The main broom of a street sweeper swings up and down on a cradle, whose pivot pin hangs below a cross beam. Design the hanger that holds one end of the pin; a pair is used.

- Datum: the pin's axis. The beam's underside is 310 mm above it, and reaches from 120 mm behind it to 20 mm behind it. Its rounded corners leave a flat from 111 to 29 mm behind.
- The pin is 25 mm across and doesn't turn in the hangers. Their inner faces stand 138 mm apart.
- The lifting actuator and the float springs together load each hanger with up to 7 kN, forward at the pin, and the broom adds 1.3 kN downward.
- A cross tube and a stop bar behind the pin swing about it. Below the pin's level, and up to 30 mm above it, stay within 70 mm of the axis.
- The float springs' posts swing past in front, just under the beam. From 270 mm above the axis upward, stay at least 20 mm behind it.
- Both pin holes must line up after the frame is welded.
- Wet, gritty surroundings.
- 80 a year.

The forward pull acts 310 mm below the weld, so bending sets the section: 7 × 0.31 = 2.2 kN·m. A laser-cut plate of 20 mm S355, about 78 mm wide at the beam, has 107 MPa there. That leaves plenty for shocks and for the weld.

The beam lies behind the pin, so the plate leans back as it rises, and its whole upper edge stays under the beam. Around the pin it shrinks to a rounded end, about 34 mm from the axis, and the cradle's tube and stop bar swing past freely. At 270 mm above the axis the front edge is already 22 mm behind it, so the spring posts pass too.

The 20 mm thickness also gives the pin a long seat: 7,000 / (25 × 20) is 14 MPa. Welding pulls the plates out of line, so the holes are laser-cut at 23 mm, and bored and reamed to 25 mm together afterwards. The program shows them finished.

The part in CadQuery (millimetres):

```python
"""Pivot hanger, drawn lying flat: the pin's axis is z, x points forward and y up.

TOP_Z is the height of the beam's underside above the road. PIVOT is the pin's distance from the machine's tail, and its height above the road.
"""

import cadquery as cq

TOP_Z = 780
PIVOT = (2780, 470)
PIN_D = 25

top = TOP_Z - PIVOT[1]

result = (
    cq.Workplane("XY")
    .polyline([(-110, top), (-34, 10), (-34, -34), (34, -34), (34, 50), (-32, top)])
    .close()
    .moveTo(0, 0)
    .circle(PIN_D / 2)
    .extrude(20)
    .edges("|Z")
    .edges("<Y")
    .fillet(33)
    .edges("|Z")
    .edges(cq.selectors.NearestToPointSelector((-34, 10, 10)))
    .fillet(30)
    .edges("|Z")
    .edges(cq.selectors.NearestToPointSelector((34, 50, 10)))
    .fillet(60)
)
```
